The left front door of a sanding machine's electrical cabinet must keep out fine wood dust. Datum: the door's middle, seen from outside.

- Cover 570 × 755 mm. The outer face stands 22 mm in front of the cabinet's sealing face.
- Inside the door a welded frame of 15.9 mm square tube, 528 × 749 mm, carries the foam seal. It is centred 18 mm toward the free side.
- Hinges on the left, 280 mm above and below the middle, with pins 8 mm in from the edge. Their arms, 12 mm high, pass through the door's edge. It opens 103°.
- Flush latch: body 26.5 × 117.5 mm, centred 226 mm to the right and 4.5 mm below the middle, with M4 screws 66 mm above and below its own centre.
- Frame, latch and hinges add about 1.7 kg.
- 150 a year.

I fold the door as a shallow pan from 1.52 mm DC01. The tube frame gives most of the stiffness, so the skin can be thin.

- **Depth.** The flanges are 19 mm deep. They hide the tubes, which end 17.4 mm behind the face, and stay 3 mm clear of the cabinet, so the door's rim never holds the foam off.
- **Corners.** The flanges stop 3 mm short of each corner, so the four bends don't run into each other.
- **Hinge notches.** Two notches 14 mm high in the left flange give the arms 1 mm above and below. They begin 3.5 mm behind the face, so the visible edge stays whole.
- **Latch.** The cut-out is 27 × 118 mm, 0.25 mm larger all round than the body, with 4.5 mm holes for its screws.
- **Weight.** The sheet weighs 5.6 kg, the whole door about 7.3 kg. Each hinge is pulled sideways with only 72 × 277 / 560 = 36 N.

It is powder-coated once the frame and hinges are welded on.

CAD program (FreeCAD, mm):

```python
"""Left door."""

import FreeCAD as App
import Part
from FreeCAD import Vector

SHEET = 1.52
CLEAR = {3: 3.4, 4: 4.5, 5: 5.5, 6: 6.6, 8: 9, 10: 11, 12: 13.5, 14: 15.5, 16: 17.5, 20: 22}  # ISO 273, medium
SIDES = (-1, 1)
HALF = 575
ROOF_Z = 1970
DOOR_DEEP = 19
DOOR_W, DOOR_H = 570, 755
DOOR_X, DOOR_Z = HALF - DOOR_W / 2, ROOF_Z - DOOR_H / 2
HINGE_RISE = 280
LATCH_X = 64
LATCH_Z = 1588
LATCH_SCREW = 66


def about(half, middle=0):
    return middle - half, middle + half


def block(xs, ys, zs):
    return Part.makeBox(xs[1] - xs[0], ys[1] - ys[0], zs[1] - zs[0], Vector(xs[0], ys[0], zs[0]))


def rounded_block(half, along, top, radius):
    """A block along Y, its two long top edges rounded."""
    body = block(about(half), about(along), (-DOOR_DEEP, top))
    edges = [
        e for e in body.Edges
        if abs(e.CenterOfMass.z - top) < 1e-6 and abs(abs(e.CenterOfMass.x) - half) < 1e-6
    ]
    return body.makeFillet(radius, edges)


def folded(across, along):
    """Sheet with two flanges folded back; the inner radius is one thickness."""
    half, length = across / 2, along / 2 - 2 * SHEET
    outside = rounded_block(half, length, 0, 2 * SHEET)
    inside = rounded_block(half - SHEET, length, -SHEET, SHEET)
    return outside.cut(inside)


def pan(width, height):
    """A door: its face on z = 0, four flanges folded back, the corners relieved."""
    sides = folded(width, height)
    ends = folded(height, width).rotated(Vector(0, 0, 0), Vector(0, 0, 1), 90)
    return sides.fuse(ends).removeSplitter()


def latch_cutout(x, y):
    opening = block(about(27 / 2, x), about(118 / 2, y), (-SHEET, 0))
    corners = [e for e in opening.Edges if e.BoundBox.ZLength > SHEET / 2]
    screws = [
        Part.makeCylinder(CLEAR[4] / 2, SHEET, Vector(x, y + s * LATCH_SCREW, -SHEET))
        for s in SIDES
    ]
    return [opening.makeFillet(3, corners)] + screws


def front_door(s):
    door = pan(DOOR_W, DOOR_H)
    cuts = latch_cutout(s * (LATCH_X - DOOR_X), LATCH_Z - DOOR_Z)
    for k in SIDES:
        cuts.append(block(about(SHEET, s * DOOR_W / 2), about(7, k * HINGE_RISE), (-DOOR_DEEP, -2 * SHEET - 0.5)))  # passes the hinge's arm
    for tool in cuts:
        door = door.cut(tool)
    return door.removeSplitter()


result = front_door(-1)
Part.show(result)
```
